- Removable front of a robot's connection box, where all lines from the cabinet arrive. IP65.
- Datum: panel centre. The box's rim is 380 x 368 mm, with M5 threads at x = 0, ±90 and ±180 with y = ±174, and at x = ±180 with y = 0. A gasket 16 mm wide covers the rim.
- It carries a motor connector (housing 24 B, screws 130 x 32 mm) and a data connector (10 B, 83 x 32 mm), both with M4 screws.
- Also four M16 x 1.5 fittings, two of them spare; five M20 x 1.5 plugs for later options; an M8 earth screw; six spare M5 threads.
- Cables run down to the floor from here.
- Fittings are screwed in from outside, without nuts behind.
- 800 a year.

Nearly everything on this panel screws straight into it, so the threads set its thickness. At 4.76 mm a pitch of 1.5 gets three turns; 2.66 mm sheet would give fewer than two. It is S235, laser-cut flat, with its threads cut in a jig.

- The outline is 380 x 368 mm, like the rim, with twelve 5.5 mm holes over its threads.
- Both connectors stand upright, in cut-outs of 36 x 109 and 36 x 62 mm. Their cables leave downward, so water drips off them and they hang without a bend. Their centres are 144 mm apart sideways, which leaves room for a hand between the hoods.
- The larger connector sits high on the left, and the M16 fittings and plugs fill the space beside and below.
- The edges are broken on both sides, and the panel is painted. The threads are masked, and so is a 20 mm circle round the earth screw on both faces: the earth lugs need bare steel.

The model, in FreeCAD:

```python
"""Connector panel, seen from outside: x to the right, y up, z outward from its rear face.

The origin lies 188 mm below the panel's centre, which is the brief's datum.
"""

import FreeCAD as App
import Part
from FreeCAD import Vector

CLEARANCE = {3: 3.4, 4: 4.5, 5: 5.5, 6: 6.6, 8: 9, 10: 11, 12: 13.5, 14: 15.5, 16: 17.5, 24: 25}
BOX_WIDTH = 380
BOX_BOTTOM = 4
BOX_TOP = 372
PANEL_T = 4.76
BOX_FRAME_WIDTH = 20
MOTOR_SOCKET, DATA_SOCKET = (-104, 282, 120), (40, 308, 73)  # x, y and length on the panel: housing sizes 24 B (screws 130 x 32) and 10 B (83 x 32)
BLANKS = [(146, 326), (92, 270), (142, 270), (136, 214), (-52, 328)]
TOOL_SOCKET, AIR_INLET, EARTH_STUD = (-45, 262), (-5, 195), (-62, 120)
SPARE_UNIONS = [(-129, 179), (30, 226)]
SPARE_THREADS = [(88, 214), (30, 196), (-68, 181), (-8, 80), (-90, 42), (124, 42)]  # M5, for further earth leads and cable clips; screws with sealant close them


def corners(dx, dy):
    return [(i * dx / 2, j * dy / 2) for i in (-1, 1) for j in (-1, 1)]


def rounded_block(x, y, width, height, radius, bottom, top):
    """A block centred on (x, y), with its upright edges rounded."""
    block = Part.makeBox(width, height, top - bottom, Vector(x - width / 2, y - height / 2, bottom))
    return block.makeFillet(radius, [e for e in block.Edges if e.BoundBox.ZLength > 1])


BOX_HEIGHT = BOX_TOP - BOX_BOTTOM
BOX_MIDDLE = (BOX_TOP + BOX_BOTTOM) / 2
FRAME_HOLES = [(i * (BOX_WIDTH - BOX_FRAME_WIDTH) / 4, j * (BOX_HEIGHT - BOX_FRAME_WIDTH) / 2) for i in range(-2, 3) for j in (-1, 0, 1) if j or abs(i) == 2]
PANEL_SCREWS = [(x, y + BOX_MIDDLE) for x, y in FRAME_HOLES]


def socket_screws(socket):
    return [(socket[0] + x, socket[1] + z) for x, z in corners(32, socket[2] + 10)]


# Tapped through, drawn at the thread's outside diameter
PANEL_JIG = [
    (BLANKS, 20),  # M20 x 1.5
    ([TOOL_SOCKET, AIR_INLET, *SPARE_UNIONS], 16),  # M16 x 1.5
    ([EARTH_STUD], 8),
    (socket_screws(MOTOR_SOCKET) + socket_screws(DATA_SOCKET), 4),
    (SPARE_THREADS, 5),
]

panel = rounded_block(0, BOX_MIDDLE, BOX_WIDTH, BOX_HEIGHT, 4, 0, PANEL_T)

cutters = [rounded_block(x, z, 36, length - 11, 3, -1, PANEL_T + 1) for x, z, length in (MOTOR_SOCKET, DATA_SOCKET)]
for spots, d in [(PANEL_SCREWS, CLEARANCE[5]), *PANEL_JIG]:
    for x, y in spots:
        cutters.append(Part.makeCylinder(d / 2, PANEL_T + 2, Vector(x, y, -1)))

result = panel.cut(cutters)
Part.show(result)
```
